Where two greased cable bundles, 8 and 7 mm thick, enter a cast duct in a robot's shoulder, on their way to a loop that rolls as the joint turns, something must hold them still and clear of the rough 26 mm duct. It lies in a round seat, 32 mm across and 5 mm deep, on the shoulder round the duct, and a screwed steel plate with a 24 mm opening closes the seat. Measured from the duct's axis, the bundles pass at (4.5, −4) and (−1, 5.5) mm; they arrive with 19 mm plugs already fitted, and 600 pieces are needed a year for use at 0 to 45 °C.

The piece has to grip soft bundles without cutting them, and the cores are greased, so I choose nitrile rubber. A flat disc with straight holes can be cut from sheet and needs no mould.

The disc fills the 32 mm seat and is 6 mm thick in a depth of 5. The plate squeezes it by a sixth, which presses the rubber in on the bundles; the surplus bulges into the openings on both sides. The holes are 7.6 and 6.6 mm, each 0.4 mm under its bundle, so they already grip before the plate goes on. Some 3.9 mm of rubber stays between them.

The 19 mm plugs would never pass these holes. A 1.5 mm slit therefore runs from each hole straight out to the rim, and the disc is opened and slipped over the finished bundles from the side.

The model, in CadQuery:

```python
"""Duct grommet. It holds the arm's two cables clear of the cored duct, at the mouth where they enter it on their way to the loop round the shoulder joint, J2."""

import cadquery as cq

J2_DUCT = (36, 86)
DUCT_LANES, GROMMET_THICK, GROMMET_GRIP, GROMMET_SLIT = ((40.5, 82), (35, 91.5)), 6, 0.4, 1.5
GROMMET_SEAT_D = 32
ARM_POWER = 8
ARM_SIGNAL = 7

part = cq.Workplane("XY").circle(GROMMET_SEAT_D / 2).extrude(GROMMET_THICK)
for lane, d in zip(DUCT_LANES, (ARM_POWER, ARM_SIGNAL)):
    spot = cq.Vector(*lane) - cq.Vector(*J2_DUCT)
    plane = cq.Plane(origin=spot, xDir=spot, normal=(0, 0, 1))
    hole = cq.Workplane(plane).circle((d - GROMMET_GRIP) / 2).extrude(GROMMET_THICK)
    slit = (
        cq.Workplane(plane)
        .center(GROMMET_SEAT_D / 4, 0)
        .rect(GROMMET_SEAT_D / 2, GROMMET_SLIT)
        .extrude(GROMMET_THICK)
    )
    part = part.cut(hole).cut(slit)

result = part
```
